This part sets the distance between two storeys of a resistor bank, on a column clamped by a tie rod.

- It stands between two steel washers, each 30 mm outside and 17 mm in the bore, whose faces are 43.06 mm apart.
- An insulating sleeve of 14.5 mm outside diameter passes through it. The part must slide over the sleeve freely but stay roughly centred on it, within 1 mm.
- It carries the column's clamp force of 2.5 kN and must bear on the washers all round.
- It has no electrical duty.
- Dusty indoor air.
- 10,000 a year.

A short tube in pure compression needs nothing but square ends, so I saw it from stock mild steel tube, deburr it and zinc plate it.

The two neighbours narrow the choice of tube. Its outside has to exceed the washers' 17 mm bore with a useful margin, and its bore has to clear the 14.5 mm sleeve. Tube of 23.8 mm with a 4 mm wall has a bore of 15.8 mm, so it can shift only 0.66 mm on the sleeve. A 2 mm wall on the same outside would let it shift 2.7 mm.

Strength doesn't decide anything here: 2,500 N on 249 mm² is 10 MPa. The length is 43.06 mm.

The part in CadQuery (millimetres):

```python
"""Spacer."""

import cadquery as cq

THICK = 1.9
PLATE = 3.04  # thickness of the terminal plate in each storey of the column
STACK_WASHER = (17, 30, 3)
STACK_PITCH = 94
BUSH_H = 20
SPACER_D, SPACER_WALL = 23.812, 4  # 15/16 inch tube
BAR_H = PLATE + BUSH_H + THICK
SPACER_L = STACK_PITCH - BAR_H - BUSH_H - 2 * STACK_WASHER[2]
length = SPACER_L
bore = SPACER_D - 2 * SPACER_WALL
outside = SPACER_D
height = length

result = cq.Workplane("XY").circle(outside / 2).circle(bore / 2).extrude(height)
```
